- Protects the right end of a 2 kg handheld instrument that may fall 0.75 m onto a corner. 4,000 a year.
- Datum: centre of the case's back; x right, y up, z forward. The case ends at x = 129, is 135 mm high with 5 mm corners, and 48 mm deep.
- The screen's glass ends at x = 100.5, z = 47.8, and must clear flat ground by 2 mm.
- Front face: a rib 2 x 88 x 0.8 mm at x = 116.
- Top: arched by 3.5 mm between x = -102 and 102. A port cover on it ends at x = 98.5, reaches from z = 9.8 to 35.8 and must stay free to open.
- Back: a rebate 4 mm deep from x = 114 outwards, with collars 4.8 mm across and 1 mm high at (122, ±22) for 2.9 mm screws with 7 mm washers. Test modules lie behind z = 0.
- Strap pins at (124, ±62.5) must be covered. Round each, a looped strap 15 mm wide and 6 mm thick over the pin leaves up or down, centred on z = 15.2, then runs along the side with its inner face at x = 140.

A corner fall needs thick, soft material where it lands, so this is pressed EPDM that swells at the corners to 12 mm beside the case. The waist keeps 4 mm for the hand. The swelling starts only in front of z = 23, because the strap runs behind it.

The front stands at z = 51, about 3 mm above the glass. A front lip reaches in to x = 110 and hooks over the rib with a groove 0.9 mm deep, shallow enough to strip from the core.

At the back, the rubber under each washer is 1.2 mm thick round a 1 mm collar. The washer pinches it by 0.2 mm and then seats on plastic, so the screw stays tight. Wells 7.4 mm wide keep the screw heads off the modules. The rear lip also covers the strap pins.

Slots of 8.6 x 16.5 mm let the straps out, each formed by a slide. The mould parts at z = 39.5, through the widest line of the corners.

The part in CadQuery (millimetres):

```python
"""Right bumper."""

import math
import cadquery as cq

CASE_W, CASE_H, CASE_D, CASE_R = 258, 135, 48, 5
ARCH_X, ARCH_RISE = 102, 3.5  # the top is arched between the bumpers
SEAM = 38
LAP = 1.5
BEVEL, SIDE_DRAFT = 10, 1.5
HOOK_X, HOOK = 116, (2, 88, 0.8)  # the rib that a bumper hooks over
REBATE_X, REBATE = 114, 4  # for the bumpers' rear lips
BUMPER_SCREWS, COLLAR, WASHER = [(122, -22), (122, 22)], (4.8, 1), (3.2, 7, 0.5)  # the washer seats on a collar of the shell
COVER_Z = 35.8
PLAIN = [(133, 0), (133, 18), (133, 33), (133, 44), (133, 54), (132.9, 62), (131.6, 67.4), (128.4, 69.8), (125, 70.3), (121.5, 70.3), (112, 70.3), (98, 69.6)]
LOBED = [(133, 0), (133, 18), (133.3, 33), (135.6, 44), (139.4, 55), (141, 64.5), (139.4, 72.2), (133.4, 76.5), (127.4, 75.2), (122.4, 72.4), (112, 70.7), (98, 69.6)]
BUMPER_SPLIT, BUMPER_FRONT = 39.5, 51
RINGS = [(0, 0, 1.5, 0), (3, 0, 0.2, 0), (9, 0, 0, 0), (16, 0, 0, 0), (23, 0.02, 0, 0), (28.5, 0.25, 0, 0), (34, 0.8, 0, 0), (BUMPER_SPLIT, 1, 0, 0),
         (45, 0.85, 0.6, 0.3), (48.8, 0.55, 2.6, 0.9), (50.6, 0.22, 6.5, 0.8), (BUMPER_FRONT, 0, 11, 0)]  # z, share of the lobe, inset, lift at the lobe
LIP = [(ARCH_X, 80), (ARCH_X, 64), (110, 58.5)]  # the inner edge of the front lip
STRAP_PIN = (124, 62.5)
STRAP_Z = 15.2
STRAP_W = 15


def block(size, x, z0, z1, r, draft):
    """A rectangular pad or pocket, narrowing by the draft."""
    plan = cq.Sketch().rect(*size).vertices().fillet(r)
    return cq.Workplane("XY", origin=(x, 0, z0)).placeSketch(plan).extrude(z1 - z0, taper=draft)


def outline(z):
    """The case at its seam."""
    x, y, r = CASE_W / 2, CASE_H / 2, CASE_R
    return (
        cq.Workplane("XY", origin=(0, 0, z))
        .moveTo(ARCH_X, y)
        .threePointArc((0, y + ARCH_RISE), (-ARCH_X, y))
        .lineTo(-x + r, y)
        .tangentArcPoint((-r, -r))
        .lineTo(-x, -y + r)
        .tangentArcPoint((r, -r))
        .lineTo(x - r, -y)
        .tangentArcPoint((r, r))
        .lineTo(x, y - r)
        .tangentArcPoint((-r, r))
        .close()
    )


def front_body():
    return outline(SEAM).extrude(LAP).union(outline(SEAM + LAP).extrude(CASE_D - SEAM - LAP, taper=BEVEL))


def rear_body():
    """The rear of the case, with the rebate at its right end."""
    return outline(SEAM).extrude(-SEAM, taper=SIDE_DRAFT).cut(block((40, 200), REBATE_X + 20, 0, REBATE, 1, 3))


def bumper_pocket():
    """The room for the right end of the case."""
    hook = block((HOOK[0] + 0.2, HOOK[1] + 1), HOOK_X, CASE_D, CASE_D + HOOK[2] + 0.1, 0.8, BEVEL)
    inside = (
        cq.Workplane("XZ")
        .polyline([(80, -5), (REBATE_X + 0.2, -5), (REBATE_X + 0.2, REBATE), (ARCH_X, COVER_Z), (ARCH_X, 60), (80, 60)])
        .close()
        .extrude(90, both=True)
    )
    edge = [(x + 2.5, y + 1.5) for x, y in LIP[1:]]
    half = [edge[1], (ARCH_X - 6, edge[0][1] + 5.5), (80, edge[0][1])]
    corners = half + [(x, -y) for x, y in reversed(half)]
    plan = cq.Sketch().polygon(corners + corners[:1]).vertices(">X").fillet(7)
    window = cq.Workplane("XY", origin=(0, 0, CASE_D + 7)).placeSketch(plan).extrude(-7.5, taper=20)
    return rear_body().union(front_body()).union(hook).union(inside).union(window)


def strap_slots():
    x, y = STRAP_PIN
    return (
        cq.Workplane("XY", origin=(0, 0, STRAP_Z))
        .pushPoints([(x + 0.2, -y - 20), (x + 0.2, y + 20)])
        .box(8.6, 40, STRAP_W + 1.5)
        .edges("|Y")
        .fillet(1)
    )


def bumper_body():
    """The outside of the right bumper, lofted from its back to its face."""
    rings = []
    for z, share, inset, lift in RINGS:
        half = []
        for plain, lobed in zip(map(cq.Vector, PLAIN), map(cq.Vector, LOBED)):
            spot, bulge = plain + (lobed - plain) * share, (lobed - plain).Length / 9
            half.append(cq.Vector(spot.x - inset * (spot.x - PLAIN[-1][0]) / 35, spot.y * (1 - inset / 70), z + lift * bulge))
        spots = [cq.Vector(p.x, -p.y, p.z) for p in half[:0:-1]] + half
        steps = [0, *[math.dist(a, b) for a, b in zip(LOBED, LOBED[1:])]]
        along = [sum(steps[:k + 1]) for k in range(len(steps))]
        curve = cq.Edge.makeSpline(spots, parameters=[-s for s in along[:0:-1]] + along)
        rings.append(cq.Wire.assembleEdges([curve, cq.Edge.makeLine(spots[-1], spots[0])]))
    return cq.Workplane(obj=cq.Solid.makeLoft(rings))


washer_holes = (
    cq.Workplane("XY", origin=(0, 0, -1))
    .pushPoints(BUMPER_SCREWS)
    .circle((WASHER[1] + 0.4) / 2)
    .extrude(REBATE - 1.2 * COLLAR[1] + 1)
)
collar_holes = cq.Workplane("XY").pushPoints(BUMPER_SCREWS).circle((COLLAR[0] + 0.1) / 2).extrude(REBATE + 1)

result = bumper_body().cut(bumper_pocket()).cut(strap_slots()).cut(washer_holes).cut(collar_holes)
```
